At the tail of a bowed instrument, a 2.8 mm cord in two legs, 4 mm either side of the centre line, pulls with 385 N in all; it comes up the end of the body, turns over this piece and rises 9.7 degrees toward the neck. Seven thin wires (210 N together) turn over it too, up to 12 mm off centre, and leave rising about 5.6 degrees. Measured from the top's rim at the tail, the top is 3 mm thick and can be notched, a maple block 13.7 mm thick lies beneath it, and a hole in that block begins 16 mm down. The cord reaches its tailpiece 12 mm ahead of the tail and 9 mm above the rim, and must not touch the soft edge. The pull never lets up, and 12 pieces a year are needed.

Cord and wires push it toward the neck with about 590 N and down with about 510 N. The push acts 6 mm above the base and the pressure 5 mm behind the line on which it would tip. That leaves 590 x 6 - 510 x 5 = 990 Nmm, which glue alone would have to hold in tension.

So a tenon, 24 x 3.5 mm and 8 mm deep, goes down into the block. That moment bends it at about 21 MPa, which phenolic laminate stands.

The body is 34 mm wide, to take the outer wires, and 8 mm long. It rises 6 mm above the rim and keeps the cord off the top. The outer edge has a 3 mm radius for the cord's turn. It is milled, with 1.5 mm corners that match a routed notch. The wires get no notches.

CAD program (FreeCAD, mm):

```python
"""Saddle.
x runs from the neck joint to the tail and z up from the outside of the body's back; the top's rim at the tail is at x = 408, z = 56."""

import FreeCAD as App
import Part
from FreeCAD import Vector

BODY_L = 408
BODY_H = 56
TOP_T = 3
RIB_TOP = BODY_H - TOP_T
SADDLE_L, SADDLE_W, SADDLE_TOP, SADDLE_R, SADDLE_EDGE = 8, 34, 62, 3, 1
TENON_T, TENON_W, TENON_H = 3.5, 24, 8  # under the saddle, in the tail block


def top_edges(shape, x):
    """The edges along y at x on the saddle's top."""
    return [
        e for e in shape.Edges
        if abs(e.CenterOfMass.x - x) < 1e-4 and abs(e.CenterOfMass.z - SADDLE_TOP) < 1e-4
    ]


saddle_plan = Part.makeBox(
    2 * SADDLE_L, SADDLE_W, SADDLE_TOP + 1, Vector(BODY_L - SADDLE_L, -SADDLE_W / 2, 0)
)
saddle_plan = saddle_plan.makeFillet(
    1.5, [e for e in saddle_plan.Edges if e.BoundBox.ZLength > SADDLE_TOP]
)

x0 = BODY_L - SADDLE_L
x1 = x0 + TENON_T
xm = x0 + TENON_T / 2
y = (TENON_W - TENON_T) / 2
tenon_wire = Part.Wire([
    Part.LineSegment(Vector(x1, -y, RIB_TOP), Vector(x1, y, RIB_TOP)).toShape(),
    Part.Arc(
        Vector(x1, y, RIB_TOP), Vector(xm, TENON_W / 2, RIB_TOP), Vector(x0, y, RIB_TOP)
    ).toShape(),
    Part.LineSegment(Vector(x0, y, RIB_TOP), Vector(x0, -y, RIB_TOP)).toShape(),
    Part.Arc(
        Vector(x0, -y, RIB_TOP), Vector(xm, -TENON_W / 2, RIB_TOP), Vector(x1, -y, RIB_TOP)
    ).toShape(),
])
tenon = Part.Face(tenon_wire).extrude(Vector(0, 0, -TENON_H))

saddle = Part.makeBox(
    SADDLE_L, SADDLE_W, SADDLE_TOP - RIB_TOP, Vector(BODY_L - SADDLE_L, -SADDLE_W / 2, RIB_TOP)
)
saddle = saddle.makeFillet(SADDLE_R, top_edges(saddle, BODY_L))
saddle = saddle.makeFillet(SADDLE_EDGE, top_edges(saddle, BODY_L - SADDLE_L))
saddle = saddle.common(saddle_plan).fuse(tenon).removeSplitter()

result = saddle
Part.show(result)
```
